This lid closes a motor housing on top of a microscope door and carries two position counters that a standing operator reads from outside, the -x side. Measure from the middle of the housing's rim.

The rim is 85 mm (x) by 136 mm (y), with 4 mm walls and M3 threads at x ±38.5, y ±64. Below the lid, motors stand 8 mm above the rim out to x -36.5, and taller ones 15 mm from x -23.5 to 34.5, y -44 to -16. Plugs and leads reach 30 mm from x -4 to 26. You may rise 60 mm.

Each counter has a body 24 x 14 x 12 mm, its corners rounded to 3.3 mm, behind a 35 x 18 mm bezel, with M2 screws 30 mm apart. They sit at y 4 and 41. The lid lives in room air, carries no load beyond handling and comes off for service. We need 30 a year; the mills have three axes.

The tall leads stand near the middle and the operator looks from one side, so the lid is a ridge, 40 mm high, with a 32 degree slope that faces the operator and carries the counters.

Thirty a year don't pay for a mould, so it is milled from aluminium 6061. Inside, the room rises in flat steps to 9, 18, 25 and 32 mm above the rim, which a straight cutter reaches from below. The steps follow the motors and leads, and leave at least 2.6 mm under the steep face.

Two windows of 24.4 x 14.4 mm take the counters' bodies with 0.2 mm all round. At the corners, notches let the M3 heads sit on 7 mm of metal, so short screws do. Beside the notches the wall thins to 1.5 mm, but only over 2 mm of height.

The part in CadQuery (millimetres):

```python
"""Lid. The middle of the housing's rim lies at (-89.5, 40, 361)."""

from math import atan2, cos, sin
import cadquery as cq

PITCH = {2: 0.4, 2.5: 0.45, 3: 0.5, 4: 0.7, 5: 0.8, 6: 1}
CLEAR = {2: 2.4, 2.5: 2.9, 3: 3.4, 4: 4.5, 5: 5.5, 6: 6.6}
CORNER = 3.3  # inside corners of milled pockets
HOUSING_X, HOUSING_Y, HOUSING_Z, HOUSING_WALL, HOUSING_R = (-132, -47), (-28, 108), (292, 361), 4, 10
LID_SECTION = [(-47, 361), (-47, 371), (-63, 401), (-88, 401), (-132, 373), (-132, 361)]
LID_STEP, LID_R, LID_SEAT = 370, 12, 368
LID_ROOMS = [((-114.5, -54.5), 379), ((-100, -58), 386), ((-94, -62), 393)]  # steps under the ridge, over the taller motors, the plugs and the leads
LID_SCREWS = [(x, y) for x in (-128, -51) for y in (-24, 104)]
ROOF_ANGLE = atan2(LID_SECTION[3][1] - LID_SECTION[4][1], LID_SECTION[3][0] - LID_SECTION[4][0])
ROOF_UP = (-sin(ROOF_ANGLE), 0, cos(ROOF_ANGLE))
COUNTERS = [(y, 0) for y in (44, 81)]  # on the roof, 25 up from the eave
COUNTER_BODY = (24, 14, 12)
COUNTER_PITCH = 30
COUNTER_SCREWS = [(y + k * COUNTER_PITCH / 2, v) for y, v in COUNTERS for k in (-1, 1)]


def block(across, up, span, radius):
    """An upright block with rounded corners, from its limits in x, y and z."""
    return (
        cq.Workplane("XY")
        .box(across[1] - across[0], up[1] - up[0], span[1] - span[0], centered=False)
        .edges("|Z")
        .fillet(radius)
        .translate((across[0], up[0], span[0]))
    )


room_x = (HOUSING_X[0] + HOUSING_WALL, HOUSING_X[1] - HOUSING_WALL)
room_y = (HOUSING_Y[0] + HOUSING_WALL, HOUSING_Y[1] - HOUSING_WALL)
top = LID_SECTION[2][1]

lid = (
    cq.Workplane("XZ", origin=(0, HOUSING_Y[0], 0))
    .polyline(LID_SECTION)
    .close()
    .extrude(HOUSING_Y[0] - HOUSING_Y[1])
    .intersect(block(HOUSING_X, HOUSING_Y, (HOUSING_Z[1], top), 1))
    .cut(block(room_x, room_y, (HOUSING_Z[1], LID_STEP), LID_R))
)
for span, roof in LID_ROOMS:
    lid = lid.cut(block(span, room_y, (LID_STEP, roof), HOUSING_R))

for x, y in LID_SCREWS:  # corner notches for the screw heads
    a = x + (-6 if x < sum(HOUSING_X) / 2 else 6)
    b = y + (-6 if y < sum(HOUSING_Y) / 2 else 6)
    lid = lid.cut(block((a - 9.5, a + 9.5), (b - 9.5, b + 9.5), (LID_SEAT, top), 3.5))
lid = lid.cut(
    cq.Workplane("XY", origin=(0, 0, HOUSING_Z[1]))
    .pushPoints(LID_SCREWS)
    .circle(CLEAR[3] / 2)
    .extrude(LID_SEAT - HOUSING_Z[1])
)

# pockets for the counters, in the sloping roof
roof_plane = cq.Plane(
    origin=(LID_SECTION[4][0] + 25 * cos(ROOF_ANGLE), 0, LID_SECTION[4][1] + 25 * sin(ROOF_ANGLE)),
    xDir=(0, 1, 0),
    normal=ROOF_UP,
)
lid = lid.cut(
    cq.Workplane(roof_plane)
    .pushPoints(COUNTERS)
    .rect(COUNTER_BODY[0] + 0.4, COUNTER_BODY[1] + 0.4)
    .extrude(-COUNTER_BODY[2] - 1)
    .edges(cq.selectors.ParallelDirSelector(cq.Vector(*ROOF_UP)))
    .fillet(CORNER)
)

# blind threads, with the tap drill's hole below them
for d, depth in ((2, 4), (2 - PITCH[2], 4 + 2.5 * PITCH[2])):
    lid = lid.cut(cq.Workplane(roof_plane).pushPoints(COUNTER_SCREWS).circle(d / 2).extrude(-depth))

result = lid
```
